- Holds an all-round navigation light above the radar on a boat's mast, so that the radome doesn't hide it.
- Datum: the centre of a 22.5 mm hole in the mast's aft face; the part enters it level and is welded there. A tube plug closes its other end.
- The radar's centre is 11 mm ahead of the datum. Its plate starts 37 mm above. The radome is 524 mm across at 123 mm up, 456 mm at 279 mm up, and its top is at 291 mm.
- The light, 150 g, stands on a round pad 64 mm across and 4.8 mm thick, centred 171 mm aft of the datum.
- One 5 mm lead runs from the light into the mast, through a rubber bush 10 mm across under the light.
- Shaken by waves at up to three times its weight; salt spray. Six needed a year.

The way to the light leads out under the radar, up behind it and forward over its top. One bent tube does this and hides the lead inside; a welded bracket would need three joints and a clipped cable.

The tube is 22.2 x 3.175 mm, with a 15.9 mm bore for the 5 mm lead. I choose 6061 in the T4 temper because it bends more readily than T6. The bends have middle radii of 80 and 50 mm.

The tube's middle line reaches 301 mm aft of the mast, then rises leaning 15° forward, which follows the radome's taper. Its upper run is 305 mm above the lower one and clears the dome by about 11 mm.

Shaking puts roughly 16 N on it. At the mast that is 5 N m on 800 mm3, or 6 MPa. A 10 mm hole in the top wall under the light takes the bush.

The model, in build123d:

```python
"""Light stalk, in the boat's frame: y forward, z up. The brief's datum is at x = 0, y = 861.1, z = 2301."""

from math import cos, radians, tan
from build123d import *

def cosd(a):
    return cos(radians(a))


def tand(a):
    return tan(radians(a))


PLATE = 4.76
LEAD_HOLE = 10
PIVOT_Y = 1267
PIVOT_Z = 1350
RAKE = 21
MAST_D = 76.2
STALK_D, STALK_WALL, STALK_Z, STALK_Y, STALK_LEAN, STALK_R, LIGHT_Y = 22.225, 3.175, (2301, 2606), 536, 15, (80, 50), 690
AFT = (0, -1, 0)
CUT = Mode.SUBTRACT


def mast_y(z, face=0):
    """The mast's middle at a height, or its front (1) or aft (-1) face."""
    return PIVOT_Y - (z - PIVOT_Z) * tand(RAKE) + face * MAST_D / 2 / cosd(RAKE)


def rod(d, z0, z1, at=((0, 0),), mode=Mode.ADD, on=Plane.XY):
    with BuildSketch(on.offset(z0)) as section:
        with Locations(*at):
            Circle(d / 2)
    extrude(section.sketch, z1 - z0, dir=on.z_dir, mode=mode)


def bore(d, z0, z1, at=((0, 0),), on=Plane.XY):
    rod(d, z0, z1, at, CUT, on)


STALK_START = mast_y(STALK_Z[0], -1) + 12
STALK_PATH = [(STALK_START, STALK_Z[0]), (STALK_Y, STALK_Z[0]), (STALK_Y + (STALK_Z[1] - STALK_Z[0]) * tand(STALK_LEAN), STALK_Z[1]), (LIGHT_Y + 25, STALK_Z[1])]
LIGHT_Z = STALK_Z[1] + STALK_D / 2 + PLATE


def stalk_line():
    with BuildLine(Plane.YZ) as path:
        FilletPolyline(*STALK_PATH, radius=list(STALK_R))
    return path.wire()


with BuildPart() as part:
    with BuildSketch(Plane((0, *STALK_PATH[0]), z_dir=AFT)):
        Circle(STALK_D / 2)
        Circle(STALK_D / 2 - STALK_WALL, mode=CUT)
    sweep(path=stalk_line())
    bore(LEAD_HOLE, STALK_Z[1], LIGHT_Z, [(0, LIGHT_Y)])  # cable hole

result = part.part
```
